Two steering cranks of a model truck turn on upright steel pins, 3 mm thick, that stand in the chassis below. Their upper ends are free. Design the piece that holds them and joins the truck's top tie to the front gearbox.

Set the origin at the tie's screw, on the plane where your part rests on the tie's post; x is forward, sizes in mm.

- Pins at x = −2.7, y = ±15.3; they end at z = 2.2 and must not work upward.
- Gearbox: two flat seats at z = 0 with pilots for 2.6 screws, x = 20, y = ±6.2.
- Tie: one pilot for a 2.6 screw at the origin.
- The cranks reach up to z = −0.35.

At full steering effort each pin pushes sideways on your part with up to 35 N. The truck lives outdoors and rolls over now and then. Quantity: 20,000 a year.

Held only at the bottom, the pins would lean under the steering load and the front wheels would wander. A plate across both tops stops that, and 35 N is little for a 2 mm plate of plain nylon, which also survives a roll.

Each pin enters a 3.05 mm hole inside a 7.4 mm boss that stands 1.8 mm above the plate. The hole is blind: 1 mm of material above the pin's end keeps it from working out, so the pins need no clips.

The outline is wide at the pins and narrows to 20 mm over the gearbox. Three 2.8 mm holes take the screws; a fourth, at x = 10 on the centre line, stays empty. Rings 1 mm high surround the two front heads, which still stand about 1 mm above them; in a roll the front body mount, which crosses some 30 mm over these heads, meets the ground before they do. Low ribs run from the pin bosses toward the front screws, along the path that the side load takes, and two triangular windows remove material between them. Two more ribs run back from the bosses and only stiffen the plate's free rear end. The underside is flat, so the mould parts there and the cranks pass below.

The model, in OpenSCAD:

```openscad
// Front deck, in the truck's frame: the brief's origin is at (70.5, 0, 79.3) here.

$fn = 96;
eps = 0.01;

WALL = 2;
DRAFT = 1;
CLEAR = 2.8;
SPINE_SCREWS = [-76.3, 70.5];
DECK_Z = 79.3;
DECK_SCREW_X = 90.5;
FINGER_Y = 6.2;
CRANK_POST = [67.8, 15.3];
POST_D = 3;

DECK_TOP = DECK_Z + WALL;

x = CRANK_POST[0];
y = CRANK_POST[1];
plan = [
    [56, 7.5, 1],
    [61, 9, 3],
    [x - 5, y + 3.8, 3.5],
    [x + 3, y + 4.6, 4],
    [80, 10.6, 5],
    [DECK_SCREW_X + 3.6, 10, 1.5]
];

function xy(c) = [c[0], c[1]];
function unit(v) = v / norm(v);

// Points of the arc of radius r that rounds corner p between its neighbours.
function corner_arc(before, p, after, r) =
    let (
        a = unit(before - p),
        b = unit(after - p),
        half = acos(a * b) / 2,
        centre = p + unit(a + b) * r / sin(half),
        turn = sign(a[1] * b[0] - a[0] * b[1]),
        start = atan2(-a[1], -a[0]) - 90 * turn,
        sweep = 180 - 2 * half,
        steps = ceil(sweep * $fn / 360)
    )
    [for (k = [0 : steps])
        let (t = start + turn * sweep * k / steps)
        centre + r * [cos(t), sin(t)]];

// A face through corners [x, y, radius].
module outline(corners) {
    n = len(corners);
    polygon([
        for (k = [0 : n - 1])
            each corner_arc(xy(corners[(k + n - 1) % n]), xy(corners[k]),
                            xy(corners[(k + 1) % n]), corners[k][2])
    ]);
}

// Corners of an outline that is symmetric about the x axis.
function about_x(half) = concat(
    half,
    [for (k = [len(half) - 1 : -1 : 0]) [half[k][0], -half[k][1], half[k][2]]]
);

// Two circles and their common tangents.
module lever(a, b, d) {
    hull() {
        translate(a) circle(d = d);
        translate(b) circle(d = d);
    }
}

module prism(start, end) {
    translate([0, 0, start])
        linear_extrude(height = end - start)
            children();
}

// A round boss or hole from start to end, d across at start.
module post(d, at, start, end, draft = 0) {
    translate([at[0], at[1], start])
        cylinder(h = end - start, r1 = d / 2, r2 = d / 2 - (end - start) * tan(draft));
}

module both_sides() {
    children();
    mirror([0, 1, 0]) children();
}

module bosses_and_ribs() {
    post(7.4, CRANK_POST, DECK_TOP - 1, DECK_TOP + 1.8, DRAFT);
    prism(DECK_TOP - eps, DECK_TOP + 1.2) {
        lever([x + 2, y - 1], [79, 8.6], 2);
        lever([60, 6.5], [x - 2, y - 2], 1.8);
    }
    post(7, [DECK_SCREW_X, FINGER_Y], DECK_TOP - eps, DECK_TOP + 1);
    prism(DECK_TOP - eps, DECK_TOP + 0.8)
        lever([79.5, 8.4], [DECK_SCREW_X - 3, 7.6], 1.2);
}

module side_cuts() {
    post(5.2, [DECK_SCREW_X, FINGER_Y], DECK_TOP, DECK_TOP + 1 + eps);
    prism(DECK_Z - eps, DECK_TOP + eps)
        outline([[71, 9.5, 0.6], [82.5, 4.2, 0.6], [75, 4.2, 0.6]]);
    post(POST_D + 0.05, CRANK_POST, DECK_Z - eps, DECK_TOP + 0.3);
    post(4, CRANK_POST, DECK_TOP + 1.3, DECK_TOP + 2);
    post(CLEAR, [DECK_SCREW_X, FINGER_Y], DECK_Z - eps, DECK_TOP + eps);
}

module deck() {
    difference() {
        union() {
            prism(DECK_Z, DECK_TOP) outline(about_x(plan));
            both_sides() bosses_and_ribs();
        }
        both_sides() side_cuts();
        for (screw_x = [SPINE_SCREWS[1], 80.5])
            post(CLEAR, [screw_x, 0], DECK_Z - eps, DECK_TOP + eps);
    }
}

deck();
```
